On a soldering head, an operator sets a wire-feeding unit sideways by hand, 1 mm per turn, and this screw moves it. Measured along the screw's axis from the outer face of the near cheek, that cheek runs from 0 to 9 mm with a 7 mm reamed bore, and the far cheek from 45 to 62 mm with a 4.5 mm bore. Between them slides a carriage 20 mm wide, tapped M6 right through, which travels from 9–29 to 24–44 mm. A 3 mm pin crosses the far cheek at 55 mm, its axis 3 mm beside the screw's, and is fitted last to keep the screw in place with less than 0.1 mm of end float. The screw goes in from outside the near cheek once the carriage is there. It sees up to 25 N along its axis, indoors near hot irons; 200 are needed a year.

The screw has to guide, drive and locate from one side, so every diameter behind the knob must pass the bores before it. I turn it in one piece from 303 stainless, which cuts freely and needs no coating that would alter the fits.

- The knob is 16 mm across and 25.7 long, enough for finger and thumb.
- A 6.94 mm journal runs in the near bore.
- The M6 thread lies from 12 to 43 mm and keeps at least 17 mm engaged at both ends of travel.
- The 4.44 mm tail passes through the carriage's thread and runs in the far bore.
- A groove 2.6 mm wide, centred at 55 mm, takes the pin. At the rims the pin is 2.56 mm across, which leaves 0.04 mm of end float between groove and pin. The knob's shoulder stands back at -0.3 mm and the journal starts there, so that the pin alone locates the screw. A shoulder on the near cheek at 0 would halve that float, and a groove cut more than 0.02 mm too near the knob wouldn't let the pin in.

The groove's 2.9 mm core is the weakest section. The pin bears on one side of the groove, 2.22 mm off the axis, so it bends the core as well: 25 N / 6.6 mm² + 25 N × 2.22 mm / 2.39 mm³ = 3.8 + 23.2 = 27 MPa, far below yield.

The part in build123d (millimetres):

```python
"""Trim screw."""

from build123d import *

YOKE_HALF = 31
TRIM_KEEPER = (24, -12)


def both(half, middle=0):
    return middle - half, middle + half


def outline(points):
    """A sketch through corners (a, b) or (a, b, radius)."""
    with BuildSketch(mode=Mode.PRIVATE) as sketch:
        with BuildLine():
            Polyline(*(p[:2] for p in points), close=True)
        make_face()
        for radius in sorted({p[2] for p in points if len(p) > 2 and p[2]}):
            fillet([sketch.vertices().sort_by_distance((*p[:2], 0))[0] for p in points if p[2:] == (radius,)], radius)
    return sketch.sketch


def turned(profile, mode=Mode.ADD):
    """Revolves corners (radius, z) about z."""
    revolve(Plane.XZ * outline(profile), Axis.Z, mode=mode)


near, far = both(1.3, YOKE_HALF + TRIM_KEEPER[0])  # the groove's rims leave the keeper pin 0.04 of end float
with BuildPart() as screw:
    # The knob's shoulder stays 0.3 clear of the near cheek at 0, so that the pin alone locates the screw
    turned([(0, -26), (7.5, -26), (8, -25.5), (8, -0.8), (7.5, -0.3), (3.47, -0.3), (3.47, 9), (2.3, 9), (2.3, 12), (3, 12), (3, 42.3), (2.22, 43.1),
            (2.22, near), (1.45, near), (1.45, far), (2.22, far), (2.22, 59.6), (1.8, 60), (0, 60)])

result = screw.part
```
